Where a test station's column comes out of the sheet-metal deck there is an open gap, and this piece covers it. The column is 40 mm in diameter, good to 0.3 mm, and stands in the middle of a 42 mm hole in the flat deck; both share one upright axis. It carries no load, but a technician must be able to free it with a hand tool and push it up the column, and it gets wiped with a damp cloth; 100 a year.

It is a plain ring, turned from 6061 tube and anodised black so that wiping does not mark it. The bore is 40.5 mm: the column may measure 40.3, and the ring still has to slide up it by hand. At 60 mm outside it laps 9 mm over the deck beyond the hole's edge, so the gap stays covered when the deck sits off centre.

The height is 6 mm, which gives room for an M3 set screw at mid-height. The wall of 9.75 mm gives that screw plenty of thread and swallows it whole. All rims are broken by 0.4 mm.

CAD program (build123d, mm):

```python
"""Foot ring."""

import math
from build123d import *

LEAD_IN = 0.4  # chamfer on all four rims
RING_BORE = 40.5
RING_D, RING_T = 60, 6


def polar(radius, angle):
    return radius * math.cos(math.radians(angle)), radius * math.sin(math.radians(angle))


def mouth(at, outward):
    """The place of a hole or screw: z points out of the material."""
    return Plane(at, z_dir=outward).location


def radial(diameter, angle, z):
    return mouth((*polar(diameter / 2, angle), z), (*polar(1, angle), 0))


def chamfered(profile):
    """(diameter, z[, chamfer]) corners of a turned section, as (radius, z) points."""
    points = []
    for before, corner, after in zip([profile[-1], *profile], profile, [*profile[1:], profile[0]]):
        here = Vector(corner[0] / 2, corner[1])
        if len(corner) == 2:
            points.append(here)
        else:
            points += [here + (Vector(d / 2, z) - here).normalized() * corner[2] for d, z, *_ in (before, after)]
    return [(p.X, p.Y) for p in points]


def turned(profile):
    """The half section of a round piece, to revolve about z."""
    with BuildSketch(Plane.XZ, mode=Mode.PRIVATE) as half:
        Polygon(*chamfered(profile), align=None)
    return half.sketch


RING_SECTION = [(RING_BORE, 0, LEAD_IN), (RING_D, 0, LEAD_IN), (RING_D, RING_T, LEAD_IN), (RING_BORE, RING_T, LEAD_IN)]
RING_THREAD = radial(RING_D, 90, RING_T / 2)  # set screw at the rear

with BuildPart() as ring:
    revolve(turned(RING_SECTION), Axis.Z)
    with Locations(RING_THREAD):
        Hole(3 / 2, RING_D / 4)

result = ring.part
```
